Design the pin on which a wheel-carrying arm rocks. It stays still while the arm swings about 2 degrees each way, all day, without grease.

Along the axis, from the inner face of the inboard support:

- inboard steel support, 0 to 9.5 mm, reamed to 25
- outboard steel support, 105.4 to 114.9, reamed in line to 25
- between them, two PTFE-lined bushes of 25.02 bore, each 20 long, centred at 23.5 and 91.5
- a 4.8 mm locking plate flat on the outboard face, its straight edge 8.7 from the axis; it must stop the pin from turning and sliding

At worst the outer bush pushes up with 19.5 kN while the inner one pulls down with 6.4. The pin goes in from the outboard side. Indoor dust. We need 120 a year, two per vehicle.

The dry bushes need a hard, smooth partner, so the pin is C45, turned, slotted, hardened and ground to 24.96 mm. It slides into the reamed supports with 0.04 mm of play, and the bushes have 0.06.

Bending is worst under the outer bush. The outboard support takes 14.9 kN, 18.7 mm away, which makes 279 N m. On a 25 mm pin that is 183 N/mm², which C45 carries. The outer bush sees 19,500 / (25 x 20) = 39 N/mm².

One slot does all the locking. It is 5.6 mm wide for the 4.8 mm plate and 4 mm deep, so its flat floor lies 0.2 mm from the plate's edge. Left at 0.2 mm, that gap would let the pin turn 1.3 degrees each way, most of the arm's swing. So push the plate against the flat before tightening its M6 screws; their 6.6 mm holes let it shift 0.3 mm. Then the flat stops turning and the slot's sides stop sliding. The pin needs no head, thread or cross hole.

It is 130 mm long: 3 mm show inboard, and nearly 7 mm of full section remain beyond the slot.

The part in OpenSCAD (millimetres):

```openscad
// Pivot pin. It points outboard along +z; z = 0 is its inboard end, 3 mm inboard of the inboard support's inner face.

$fn = 96;

WEB_T = 9.53;
SLAB_T = 19.05;
LEAD_IN = 0.5;
ARM_OUT = 445;  // outer face of a rocker
ARM_Y = ARM_OUT - SLAB_T / 2;
PIN_D = 25;
RAIL_Y = 378;
RAIL_OUT = RAIL_Y + WEB_T;
LUG_Y = 2 * ARM_Y - RAIL_OUT;  // inner face of the outboard support, from the vehicle's middle
PIN_L = 130;
PIN_FOOT = RAIL_Y - 3;
KEEPER_SLOT = 5.6;
KEEPER_DEEP = 4;
PIN_SLOT_Z = LUG_Y + WEB_T - PIN_FOOT - 0.3;

// A turned pin with a lead-in on both ends.
module turned_pin(d, l) {
    r = d / 2;
    rotate_extrude()
        polygon([
            [0, 0],
            [r - LEAD_IN, 0],
            [r, LEAD_IN],
            [r, l - LEAD_IN],
            [r - LEAD_IN, l],
            [0, l]
        ]);
}

module pivot_pin() {
    difference() {
        turned_pin(PIN_D - 0.04, PIN_L);

        // keeper slot
        translate([-PIN_D / 2, PIN_D / 2 - KEEPER_DEEP, PIN_SLOT_Z])
            cube([PIN_D, 2 * KEEPER_DEEP, KEEPER_SLOT]);
    }
}

pivot_pin();
```
